The front legs of a walking toy are moved by round eccentrics on the motor shaft. Two of these pieces sit face to face on each shaft end, so a kit has four and a year 80,000.

The shaft is 5.4 mm across with two flats 3.6 apart. The flats are 7.9 long and end at the shaft's tip, 18.4 mm from the toy's centre plane. The side plate's face is at 11.9 and does not turn. The leg, 2.5 mm thick, wanders between 15.2 and 18.4 and must stay fully on the eccentric. Its hole will be cut 0.5 larger than your piece and can be up to 22 mm.

The throw is 5 mm. A 2.3 mm tapping screw comes in from outside, 6.5 mm from the shaft's axis on the line through the eccentric's centre, and ties both pieces to a cover. The motor stalls at 39 mN·m. Pupils push the pieces on by hand.

Two discs of 2.5 mm plywood make a 5 mm rim from 13.4 to 18.4 mm. That carries the leg over its full thickness wherever it wanders, and clears the side plate by 1.5 mm. They are laser-cut and painted.

A diameter of 20 mm follows from the throw. With the shaft hole 5 mm off centre, about 2.9 mm of wood remains at its thinnest outside the hole. A smaller disc would thin that wall, and a much larger one would outgrow the leg.

The hole copies the shaft's flats, 0.08 mm tight, so it is a push fit and drives without a key. At stall the flats carry a couple of 39 / 2.7 = 14 N. Over half of each flat on two discs, about 10 mm², that is 1.4 MPa on average.

The tie screw's 1.8 mm pilot hole lies 1.5 mm beyond the disc's centre, where there is plenty of wood around it.

The part in FreeCAD (millimetres):

```python
"""Eccentric."""

import FreeCAD as App
import Part
from FreeCAD import Vector

T = 2.5  # plywood, 2.3 to 2.7 as bought
GRIP = 0.08  # the hole is so much smaller than the motor's shaft, in diameter and over the flats
PILOT = 1.8
THROW = 5  # shaft to the centre of the eccentric; the front foot lifts twice this
TIE = 6.5  # shaft to the screw that ties the cover to both eccentrics
SHAFT_D = 5.4
SHAFT_FLATS = 3.6
ECCENTRIC_D = 20

disc = Part.makeCylinder(ECCENTRIC_D / 2, T)
disc = disc.cut(Part.makeCylinder(PILOT / 2, T, Vector(TIE - THROW, 0, 0)))

# a push fit on the TT motor's shaft, 5.4 across and 3.6 over its flats
shaft = Part.makeCylinder((SHAFT_D - GRIP) / 2, T, Vector(-THROW, 0, 0))
flats = Part.makeBox(
    SHAFT_FLATS - GRIP, SHAFT_D, T,
    Vector(-THROW - (SHAFT_FLATS - GRIP) / 2, -SHAFT_D / 2, 0),
)
disc = disc.cut(shaft.common(flats))

result = disc
Part.show(result)
```
